- Closes the lower end of a bearing housing and clamps the bearing's outer ring upwards with about 2 kN.
- The housing is of stainless steel 304. Depths are from the housing's lower face. Thread M30 × 1 6H to 6 mm, a 30.4 mm relief to 8 mm, then a 26 mm bore.
- The bearing's outer ring, 26 mm outside, has its lower face at 9 mm. Its inner ring, 15.1 mm across, turns and must not be touched.
- A circlip turns with the shaft between 8 and 9 mm deep; its lugs sweep a 16.2 mm circle.
- The shaft, 9.95 mm, passes through.
- A pulley turns 3 mm below the housing. It is fitted later, so the face is open for tightening.
- Surroundings: ordinary air, 15 to 80 °C.
- Quantity: 200 a year.

This part never sees vacuum, so free-cutting 303 is allowed and turns quickly from bar. Nose, bore and thread are cut together, which keeps the nose square to the thread and the push even.

The body is 7 mm long and ends flush with the housing, leaving the pulley its full 3 mm. A nose 2 mm long reaches the bearing. At 25.6 mm outside and 22 mm inside it presses only on the outer ring, at about 15 MPa, and clears the circlip's lugs by 2.9 mm. The body itself stays 1 mm below the circlip.

The 11 mm bore passes the shaft with half a millimetre all round and otherwise covers the bearing. With no room for a hexagon below the face, I drill two 2.5 mm holes, 3 mm deep, on a 23.5 mm circle for a pin spanner. Thread and nose get a film of PFPE grease before assembly. Dry, 303 can gall in the housing's 304, and at friction 0.3 the same torque would clamp with only 0.9 kN. At the greased friction of 0.13, 8 N m gives the 2 kN.

The part in build123d (millimetres):

```python
"""Retainer."""

from math import radians, tan
from build123d import *

EDGE = 0.3  # usual edge break
DRILL_POINT = 140
RETAINER_D = 30
RETAINER_L = 7
RETAINER_BORE = 11
NOSE_D, NOSE_BORE, NOSE_L = 25.6, 22, 2
THREAD_CHAMFER = 0.7
SPANNER_CIRCLE, SPANNER_HOLE, SPANNER_DEPTH = 23.5, 2.5, 3


def point_length(d, angle=DRILL_POINT):
    return d / 2 / tan(radians(angle / 2))


def band(bore, d, z, length):
    """Half section of a ring that stands on z."""
    with BuildSketch() as section:
        with Locations((bore / 2, z)):
            Rectangle((d - bore) / 2, length, align=Align.MIN)
    return section.sketch


def drilled(d, depth):
    """A blind hole with the drill's point, down from z = 0."""
    with BuildPart() as hole:
        with BuildSketch(Plane.XZ):
            Polygon((0, 0), (0, -depth - point_length(d)), (d / 2, -depth), (d / 2, 0), align=None)
        revolve(axis=Axis.Z)
    return hole.part


with BuildPart() as retainer:
    with BuildSketch(Plane.XZ) as section:
        add(band(RETAINER_BORE, RETAINER_D, 0, RETAINER_L))
        chamfer(section.vertices().group_by(Axis.X)[-1], THREAD_CHAMFER)
        chamfer(section.vertices().group_by(Axis.X)[0], EDGE)
        add(band(NOSE_BORE, NOSE_D, RETAINER_L, NOSE_L))
    revolve(axis=Axis.Z)
    with Locations(Rot(X=180)), PolarLocations(SPANNER_CIRCLE / 2, 2):
        add(drilled(SPANNER_HOLE, SPANNER_DEPTH), mode=Mode.SUBTRACT)

result = retainer.part
```
